First gear in the wheel drive of a toy car, two per toy, 120,000 a year.

It sits on a small brushed motor whose 2 mm knurled shaft ends 9 mm from the motor's front face. The motor's bearing boss stands out 1.6 mm from that face. The mating gear is moulded acetal, module 0.5, 28 teeth, 20 degree pressure angle, without profile shift. Its axis is 9.65 mm from the motor's, and its teeth lie between 4.6 and 7.6 mm from the motor's face. The first stage should reduce by 2.8 to 1.

The motor runs at about 10,000 rpm and gives 3.6 mN m at stall, in both directions. The gearbox is closed and greased once. The gear must not creep along or slip on the shaft, and it should run quietly.

A ratio of 2.8 against 28 teeth means 10 teeth at module 0.5. Unshifted, so few teeth would be undercut and the centres would be 9.5 mm apart. A profile shift of 0.3 module thickens the roots and brings the distance to the required 9.65 mm.

The load is small: 3.6 mN m on a 2.5 mm pitch radius is 1.4 N, or about 4 MPa in the teeth over 3 mm of face. Acetal carries that, runs quietly and can be moulded to shape with no later work.

The bore is 1.94 mm, a press fit of 0.06 mm on the shaft, with a 0.2 mm lead-in at the end that goes on first. There is 1.1 mm of plastic between bore and tooth root to hold the press. The pinion is 6 mm long. Set 2 mm from the motor's face, it clears the boss, covers the mating gear with room at both ends, and grips the shaft over its full length.

The part in CadQuery (millimetres):

```python
"""Motor pinion."""

import math
import cadquery as cq

PINION = (0.5, 10)
SHIFT = 0.3  # profile shift, in modules
THINNED = 0.15
MOTOR_SHAFT = 2


def polar(radius, angle):
    return radius * math.cos(math.radians(angle)), radius * math.sin(math.radians(angle))


def teeth(module, count, shift=0):
    """The involute outline of a gear with a tooth on +x."""
    pitch, base = module * count / 2, module * count / 2 * math.cos(math.radians(20))
    tip, root = pitch + (1 + shift / 2) * module, pitch - (1.15 - shift) * module
    middle = (base + tip) / 2

    def involute(r):
        a = math.acos(min(base / r, 1))
        return math.degrees(math.tan(a) - a)

    def half(r):
        thickness = (math.pi / 2 - THINNED + 2 * shift * math.tan(math.radians(20))) * module
        return math.degrees(thickness / 2 / pitch) + involute(pitch) - involute(r)

    def point(r, k, side):
        return polar(r, 360 / count * k + side * half(r))

    profile = cq.Workplane("XY").moveTo(*point(root, 0, -1))
    for k in range(count):
        if k:
            profile = profile.lineTo(*point(root, k, -1))
        profile = (
            profile.lineTo(*point(base, k, -1))
            .threePointArc(point(middle, k, -1), point(tip, k, -1))
            .lineTo(*point(tip, k, 1))
            .threePointArc(point(middle, k, 1), point(base, k, 1))
            .lineTo(*point(root, k, 1))
        )
    return profile.close()


bore, lead = MOTOR_SHAFT - 0.06, 0.2

result = (
    teeth(*PINION, SHIFT)
    .extrude(6)
    .faces("<Z")
    .workplane(origin=(0, 0, 0))
    .cskHole(bore, bore + 2 * lead, 90)
)
```
